One side of a rover's wheel fork. Datum: axle centre on the inner face, y up.
- Axle neck: 19 mm with 13 mm flats; the wheel drops out downward
- Wheel torque: 140 N m at peak, shared with the second leg. A doubler of S355, 64 x 48 x 4 mm with the same slot, is welded to the inner face from y = -13 to 35
- Tyre: radius 215, 16 mm inside the inner face
- Frame tubes: tops at y = 382, 1 mm inside the inner face; a roof plate above, underside at y = 386, its edge 8 mm inboard, is welded on
- Tie bars: M8 at (±108, 325). Shelf: M6 at (±104, 245)
- Outside: an electronics box, 140 x 160 and 41 deep, M3 at (-26 ±60, 210 ±43), under a cover held by M4 screws in from the sides at y = 90 and 310, 33 mm outboard of the inner face
- Two leads, up to 8 mm, pass inward at (±14, 322) and must lift 13 mm to unplug
- Side load 810 N a wheel, shared with a second leg; both are tied at axle and tie bars
- Mud, rain; 40 a year

Between axle and tie bars each leg takes half the side load and bends with 405 N x 0.163 m = 66 N m. That moment peaks at the axle and at the tie bars. A flat 4 mm plate, 145 mm wide beside the axle slot, would alone see about 170 MPa there and sway. So I bend a flange outward along each edge, which makes the leg a channel. The flanges stand 44 mm beyond the plate, enough to house the electronics box, and their countersunk holes take the cover's screws.

S235 sheet suits laser, brake and weld. The plate leans out 9° a side: narrow at the axle, wide where the tie bars bolt on.

At the top a ledge folds inward over the frame tubes. It rests on them and gives the roof plate a seat to weld to.

The axle slot is 13.2 mm wide and open below, with a flared mouth that guides the flats in. The neck fills 3 mm of this sheet and the doubler's 4 mm. At even pressure, 70 N m a leg on flats 14 mm high gives 4 x 70 000 / (7 x 14²) = 204 MPa; this sheet alone would see 476 MPa and yield, so the doubler must be on before the wheel drives. A 64 x 32 slot lets the leads lift, with room for a rubber edge. The M3 threads and countersinks are drilled in a jig.

The part in build123d (millimetres):

```python
"""Outer leg."""

import math
from build123d import *

AXLE_Z = 215
TUBE = 38
LONG_TUBE_Z = 578
FORK_HALF, LEG_T, LEG_R, LEG_LEAN = 76, 4, 5, 9
LEG_AT_AXLE, LEG_FOOT, LEG_FLANGE_TOP, LEG_LEDGE = 79, -20, 369, 30
LEG_TOP = LONG_TUBE_Z + TUBE / 2 - LEG_R - AXLE_Z
OUTER_FLANGE = 39
FLANGE_CORNER = 20
PLUG_SLOT, PLUG_SLOT_Y = (64, 32), 325  # in the outer leg: the leads rise 13 in it, and their plugs are off after 10
SPARE_HOLE, SPARE_HOLE_X, SPARE_HOLE_PITCH = 4.5, 100, 66  # in the outer leg, above and below the shelf's bolts
SLOT_THROAT = -9
SLOT_FLARE = 20
BRACE_X = 108
BRACE_Y = 325
SHELF_Y = 229
SHELF_BOLT_X = 104
SHELF_BOLT_UP = 16
COVER_OUT = FORK_HALF + LEG_T + LEG_R + OUTER_FLANGE
COVER_SCREWS = (90, 310)
COVER_SCREW_IN = 15
TRAY_AT = (-26, 210)
TRAY_SCREWS = (120, 86)
STUB_FLATS = 13
STUB_NECK = 19  # diameter of the axle neck
CLEAR = {3: 3.4, 4: 4.5, 5: 5.5, 6: 6.6, 8: 9}
BOTH = (-1, 1)


def grid(size):
    """The four corners of a rectangle about the origin."""
    return [(a * size[0] / 2, b * size[1] / 2) for a in BOTH for b in BOTH]


def fold(plane, a, b, t, angle, r):
    """Bends a sheet that lies on plane, to the right of its edge a to b; a positive angle folds up.
    Gives the bend, and the flange's plane: x along the edge from a, y away from the bend."""
    a, b = plane.from_local_coords(a), plane.from_local_coords(b)
    edge = Plane(a, x_dir=b - a, z_dir=plane.z_dir)
    hinge = Axis(a + plane.z_dir * (t + r if angle > 0 else -r), edge.x_dir * math.copysign(1, angle))
    section = Face(Wire.make_polygon([a, b, b + plane.z_dir * t, a + plane.z_dir * t]))
    turn = Axis((0, 0, 0), hinge.direction)
    flange = Plane(hinge.position + (a - hinge.position).rotate(turn, abs(angle)), x_dir=edge.x_dir, z_dir=plane.z_dir.rotate(turn, abs(angle)))
    return Solid.revolve(section, abs(angle), hinge), flange


def leg_edge(y):
    """Half the flat width of a leg at a height."""
    return LEG_AT_AXLE + (y * math.tan(math.radians(LEG_LEAN)))


def leg_sides(foot, top, more=0.0):
    """The two slanted edges between two heights, each run so that the sheet lies to its right."""
    a, b = leg_edge(foot) + more, leg_edge(top) + more
    return [((-a, foot), (-b, top)), ((b, top), (a, foot))]


def axle_slot():
    """Takes the stub's flats; its mouth is flared."""
    half = STUB_FLATS / 2 + 0.1
    side = [(half, 0), (half, SLOT_THROAT), (half + (SLOT_THROAT - LEG_FOOT) * math.tan(math.radians(SLOT_FLARE)), LEG_FOOT)]
    with BuildSketch() as slot:
        Circle(STUB_NECK / 2 + 0.1)
        Rectangle(2 * half, 2 * STUB_NECK, mode=Mode.INTERSECT)
        Polygon(*[(-x, y) for x, y in side], *side[::-1], align=None)
    return slot.sketch


def cover_screws():
    """The seats of the cover's screws on the outer leg's flanges, z pointing out."""
    seats, out = [], (LEG_R + LEG_T) / math.cos(math.radians(LEG_LEAN))
    for side in BOTH:
        way = (side * math.cos(math.radians(LEG_LEAN)), -math.sin(math.radians(LEG_LEAN)), 0)
        seats += [Plane((side * (leg_edge(y) + out), y, COVER_OUT - FORK_HALF - COVER_SCREW_IN), x_dir=(0, 0, 1), z_dir=way).location for y in COVER_SCREWS]
    return seats


LEG_BOLTS = {8: [(side * BRACE_X, BRACE_Y) for side in BOTH], 6: [(side * SHELF_BOLT_X, SHELF_Y + SHELF_BOLT_UP) for side in BOTH]}
TRAY_TAPS = [(TRAY_AT[0] + x, TRAY_AT[1] + y) for x, y in grid(TRAY_SCREWS)]


def leg(angle, flange, slot, slot_y):
    sides = leg_sides(LEG_FOOT, LEG_FLANGE_TOP)
    ledge = leg_edge(LEG_FLANGE_TOP) - LEG_R
    length = math.dist(*sides[0])
    with BuildPart() as plate:
        with BuildSketch():
            Polygon(*sides[0], (-ledge, LEG_FLANGE_TOP), (-ledge, LEG_TOP), (ledge, LEG_TOP), (ledge, LEG_FLANGE_TOP), *sides[1], align=None)
            add(axle_slot(), mode=Mode.SUBTRACT)
            with Locations((0, slot_y)):
                SlotOverall(*slot, mode=Mode.SUBTRACT)
            for d, spots in LEG_BOLTS.items():
                with Locations(*spots):
                    Circle(CLEAR[d] / 2, mode=Mode.SUBTRACT)
        extrude(amount=LEG_T, dir=(0, 0, 1))
        for edge, top_end in zip(sides, (-1, 0)):
            bend, flap = fold(Plane.XY, *edge, LEG_T, angle, LEG_R)
            add(bend)
            with BuildSketch(flap) as outline:
                Rectangle(length, flange, align=Align.MIN)
                corners = outline.vertices().group_by(Axis.Y)[-1].sort_by(Axis.X)
                chamfer(corners[top_end], FLANGE_CORNER)
                fillet(corners[-1 - top_end], 8)
            extrude(amount=LEG_T)
        bend, flap = fold(Plane.XY, (-ledge, LEG_TOP), (ledge, LEG_TOP), LEG_T, -90, LEG_R)
        add(bend)
        with BuildSketch(flap):
            Rectangle(2 * ledge, LEG_LEDGE, align=Align.MIN)
        extrude(amount=LEG_T)
    return plate.part


with BuildPart() as plate:
    add(leg(90, OUTER_FLANGE, PLUG_SLOT, PLUG_SLOT_Y))
    with Locations((0, SHELF_Y + SHELF_BOLT_UP)), GridLocations(2 * SPARE_HOLE_X, SPARE_HOLE_PITCH, 2, 2):
        Hole(SPARE_HOLE / 2)
    with Locations(*TRAY_TAPS):
        Hole(3 / 2)
    with Locations(*cover_screws()):
        CounterSinkHole(CLEAR[4] / 2, 1.12 * 4, LEG_T + 1, 90)

result = plate.part
```
